Job: tie the rear suspension bay of a small field robot to its main cross rail, one piece on each side.

Zero is where the robot's centre line meets the cross rail's rear face; all middles lie at one height.
- The bay's side rail is 20 mm square tube, 160 mm out and parallel to the centre line. It ends 120 mm behind the face, cut at 22.5° for a mitre.
- Our part starts at that end and meets the cross rail's face 280 mm out. The cross rail is also 20 mm high.

A bump pushes each rear wheel up with 750 N, three times its standing load, 140 mm behind the face. Assume that this piece carries its side alone. The bay's cross members balance left against right, so count only the moment that tips the bay up about the cross rail. Everything here is mild steel, welded, and works in soil and damp. We build ten robots a year, so 20 pieces.

Both ends are given, so what is left to choose is the section. The piece runs at 45° to the cross rail, so the wheel's push both bends and twists it, and a closed tube suits that better than an angle or a flat.

I try the neighbours' own 20 × 20 × 2 tube in S235. The moment at the cross rail is 750 × 0.14 = 105 N m, which splits at 45° into 74 N m of bending and 74 N m of torsion. That gives about 102 MPa and 58 MPa, together some 143 MPa against a yield of 235.

The length along the middle is 170 mm. One end is sawn at 22.5° to mirror the side rail's cut, so the walls meet all round. The other is sawn at 45° and lies flat on the cross rail. No holes are needed, and the coating goes on after welding.

CAD program (CadQuery, mm):

```python
"""Bay brace, drawn along +x: zero is the middle of its end at the side rail, and z is up on the right side.

The layout's points below count from the floor under the middle of the rear axle, with y forward; the brief's zero is (0, 140, 390) there.
"""

import math
import cadquery as cq

TUBE, WALL, CORNER = 20, 2, 3
HALF = TUBE / 2
MAIN_Y = 150
INNER_X = 285
BAY_X = 160
BAY_KNEE_Y = 20

across, forward = INNER_X - 5 - BAY_X, MAIN_Y - HALF - BAY_KNEE_Y
length = math.hypot(across, forward)
turn = math.atan2(across, forward)  # from the bay rail, which runs along y

# How far each mitre runs along the tube, from its middle to its side
start = HALF * math.tan(turn / 2)
end = HALF * math.tan(turn)


def bar(size, corner):
    """A rounded square bar, longer than the brace at both ends."""
    return (
        cq.Workplane("YZ", origin=(-TUBE, 0, 0))
        .rect(size, size)
        .extrude(length + 2 * TUBE)
        .edges("|X")
        .fillet(corner)
    )


# The brace seen from above, with its mitred ends
outline = (
    cq.Workplane("XY")
    .polyline([(start, -HALF), (length + end, -HALF), (length - end, HALF), (-start, HALF)])
    .close()
    .extrude(TUBE, both=True)
)

tube = bar(TUBE, CORNER).cut(bar(TUBE - 2 * WALL, CORNER - WALL)).intersect(outline)

result = tube
```
